Between two belt stages in a robot's forearm an upright shaft turns in two sealed bearings, 28 mm across and 8 mm wide with a 2.5 mm spacer between them. Their housing is wanted, 500 a year, and it must slide to tension the second belt. Heights are from the two pads that it rests on, x from the shaft's axis toward the driven pulley. The pads span x = ±22 and y = ±21 to ±40 mm, with M5 threads at (±16, ±27.7); their rear faces can be pushed against. The bearings' stack starts at −10 mm. The floor lies at −14 mm under the shaft and −13 mm elsewhere, and a pulley's flange turns at +13 mm. The second belt pulls 450 N toward +x at 25 mm, the first 140 N the other way at 44 mm.

Both belts pull above the bearings, so the upper one carries most. Leaving out pretension and the first belt's counter-pull, it sees 450 × 31 / 10.5 = 1,330 N. The housing must hold both seats in one line, so it is milled from 6061-T6, with the 28 mm bore cut in one pass from above, then anodised.

The boss is 36 mm across, which leaves a 4 mm wall. It reaches from −12 to +11.5 mm, 2 mm clear of the floor and 1.5 mm clear of the flange. A 2 mm shoulder supports the stack, and a groove above it takes a circlip.

A 6 mm plate rests on the pads, with four slots that allow 4 mm of travel. At its rear a lip, 8 mm thick, hangs down to −10 mm. Two M4 screws in it push on the pads' rear faces and draw the housing back, which tensions the belt.

The model, in CadQuery:

```python
"""Idler carrier. Slides on the frame's pads; the screws in its lip push it back to tension the second roll belt.

Heights here are from the robot's mounting face; the pads' tops lie at CARRIER_Z, 263 mm above it.
"""

import math
import cadquery as cq

CLEAR = {3: 3.4, 4: 4.5, 5: 5.5, 6: 6.6}
LEAD_IN = 0.5
CARRIER_Z = 263
WHEEL_PCD = 64
BEARING_OD = 28
BEARING_W = 8
BEARING_Z = (253, 263.5)
CARRIER_D, CARRIER_ENDS, CARRIER_T, CARRIER_X, CARRIER_HALF = 36, (251, 274.5), 6, (-36, 24), 37
CARRIER_LIP, CARRIER_LIP_Z, CARRIER_TENSION = 8, 253, (28, 257.5)  # two screws in the lip push on the frame's pads
SLOT_TRAVEL = 4
SPACER_BORE = 24


def polar(r, degrees):
    return r * math.cos(math.radians(degrees)), r * math.sin(math.radians(degrees))


CARRIER_SCREW = polar(WHEEL_PCD / 2, 60)


def block(x0, x1, y0, y1, z0, z1):
    return cq.Workplane("XY", origin=(x0, y0, z0)).box(x1 - x0, y1 - y0, z1 - z0, centered=False)


CLIP_SEAT = (29.4, 1.3)  # DIN 472 for 28 mm

top = BEARING_Z[1] + BEARING_W

# Plate with its lip
carrier = (
    block(*CARRIER_X, -CARRIER_HALF, CARRIER_HALF, CARRIER_LIP_Z, CARRIER_Z + CARRIER_T)
    .edges("|Z")
    .fillet(5)
    .cut(block(CARRIER_X[0] + CARRIER_LIP, CARRIER_X[1], -CARRIER_HALF, CARRIER_HALF, CARRIER_LIP_Z, CARRIER_Z))
)

# Tension screws
tension = (
    cq.Workplane("YZ", origin=(CARRIER_X[0], 0, 0))
    .pushPoints([(s * CARRIER_TENSION[0], CARRIER_TENSION[1]) for s in (-1, 1)])
    .circle(4 / 2)
    .extrude(CARRIER_LIP)
)

# Bearing housing
housing = (
    cq.Workplane("XY", origin=(0, 0, CARRIER_ENDS[0]))
    .circle(CARRIER_D / 2)
    .extrude(CARRIER_ENDS[1] - CARRIER_ENDS[0])
)

# Spacer bore, bearing seat, clip groove and lead-in, as (radius, height)
bore = (
    cq.Workplane("XZ")
    .polyline([
        (0, CARRIER_ENDS[0]),
        (SPACER_BORE / 2, CARRIER_ENDS[0]),
        (SPACER_BORE / 2, BEARING_Z[0]),
        (BEARING_OD / 2, BEARING_Z[0]),
        (BEARING_OD / 2, top),
        (CLIP_SEAT[0] / 2, top),
        (CLIP_SEAT[0] / 2, top + CLIP_SEAT[1]),
        (BEARING_OD / 2, top + CLIP_SEAT[1]),
        (BEARING_OD / 2, CARRIER_ENDS[1] - LEAD_IN),
        (BEARING_OD / 2 + LEAD_IN, CARRIER_ENDS[1]),
        (0, CARRIER_ENDS[1]),
    ])
    .close()
    .revolve(360, (0, 0), (0, 1))
)

# Slots for the carrier's screws
slots = (
    cq.Workplane("XY", origin=(0, 0, CARRIER_Z))
    .rarray(2 * CARRIER_SCREW[0], 2 * CARRIER_SCREW[1], 2, 2)
    .slot2D(SLOT_TRAVEL + CLEAR[5], CLEAR[5])
    .extrude(CARRIER_T)
)

result = carrier.cut(tension).union(housing).cut(bore).cut(slots)
```
